Design the rim that joins a driven wheel's tyre to its gearbox hub. Measure along the axle from the tyre's middle plane, outward positive.

The hub offers a 95.96 mm pilot from -13 to +17 and a flange face of 128 mm diameter at -13, with eight M6 threads on a 112 mm circle. The flange is 10 mm thick and lies inboard of that face. The wheel must come off outward while the hub stays on the robot.

The tyre is polyurethane, 190 mm outside, 40 mm wide and 8 mm thick. It is moulded directly onto this part, which has to be centred in the mould and must keep the tyre from creeping sideways.

Loads are 240 N radially and 30 N m of peak drive torque. The robot runs indoors on dry concrete at up to 300 rpm. Yearly need: 600.

Everything here is round and must run true to the pilot, so the rim is turned, from 6061-T6.

The tyre's thickness leaves a 174 mm seat, 40 mm wide. A 12 mm web sits against the hub's flange, from -13 to -1, and its 96.0 mm bore centres on the pilot with 0.04 mm of play. Eight M6 screws clamp it. The peak torque is 30 / 0.056 = 536 N at their circle, 67 N a screw.

Both sides are hollowed to 158 mm. That clears the hub flange by 15 mm all round, opens the screws to a key from outside, and gives the mould a round well on each side to centre on. The wall under the tyre is 8 mm.

Two grooves, 4 mm wide and 2 mm deep, lie 9 mm either side of the middle. The tyre fills them and is locked sideways even if its bond weakens. The wall keeps 6 mm there.

The model, in build123d:

```python
"""Wheel rim."""

import math
from build123d import *

UP = (0, 0, 1)
BOTH = (1, -1)
ON_BASE = (Align.CENTER, Align.CENTER, Align.MIN)
CLEAR = {3: 3.4, 4: 4.5, 5: 5.5, 6: 6.6, 8: 9}  # clearance holes, ISO 273 medium
LEAD_IN = 0.5
WHEEL_D, WHEEL_W, TRACK, TYRE_T = 190, 40, 420, 8
RIM_D, RIM_WELL_D, RIM_WEB = WHEEL_D - 2 * TYRE_T, 158, 12
RIM_KEY_W, RIM_KEY_DEPTH, RIM_KEY_AT = 4, 2, 9  # two grooves key the tyre to its rim
SLIDE_FACE_Y = 175
WHEEL_MID = TRACK / 2 - SLIDE_FACE_Y
HUB_SEAT = 22
HUB_D = 96
HUB_PCD = 112


def on(point, out=UP):
    """The place whose z axis points out of a face at that point."""
    return Plane(origin=point, z_dir=out).location


def drill(points, way, d, depth):
    """Holes that start at the points and run that way."""
    with Locations(*[on(p, way) for p in points]):
        Cylinder(d / 2, depth, align=ON_BASE, mode=Mode.SUBTRACT)


def level(points, z):
    return [(x, y, z) for x, y in points]


def circle_of(d, count, start=0):
    return [(d / 2 * math.cos(a), d / 2 * math.sin(a)) for a in (math.radians(start + 360 * k / count) for k in range(count))]


def outline(plane, points, r=0):
    """A polygon, with rounded corners if r is given."""
    with BuildSketch(plane) as sketch:
        Polygon(*points, align=None)
        if r:
            fillet(sketch.vertices(), r)
    return sketch.sketch


RIM_SEAT = HUB_SEAT - WHEEL_MID
RIM_SECTION = [(HUB_D / 2 + LEAD_IN, RIM_SEAT), (RIM_WELL_D / 2, RIM_SEAT), (RIM_WELL_D / 2, -WHEEL_W / 2), (RIM_D / 2, -WHEEL_W / 2), (RIM_D / 2, WHEEL_W / 2),
               (RIM_WELL_D / 2, WHEEL_W / 2), (RIM_WELL_D / 2, RIM_SEAT + RIM_WEB), (HUB_D / 2, RIM_SEAT + RIM_WEB), (HUB_D / 2, RIM_SEAT + LEAD_IN)]


def tyre_keys():
    with BuildPart() as keys:
        with BuildSketch(Plane.XZ):
            with Locations(*[(RIM_D / 2, s * RIM_KEY_AT) for s in BOTH]):
                Rectangle(2 * RIM_KEY_DEPTH, RIM_KEY_W)
        revolve(axis=Axis.Z)
    return keys.part


with BuildPart() as rim:
    revolve(outline(Plane.XZ, RIM_SECTION), Axis.Z)
    add(tyre_keys(), mode=Mode.SUBTRACT)
    fillet(rim.edges().filter_by(GeomType.CIRCLE).filter_by(lambda e: abs(e.radius - RIM_WELL_D / 2) < 0.01 and abs(e.center().Z) < WHEEL_W / 2 - 1), 0.8)
    drill(level(circle_of(HUB_PCD, 8), RIM_SEAT), UP, CLEAR[6], RIM_WEB)

result = rim.part
```
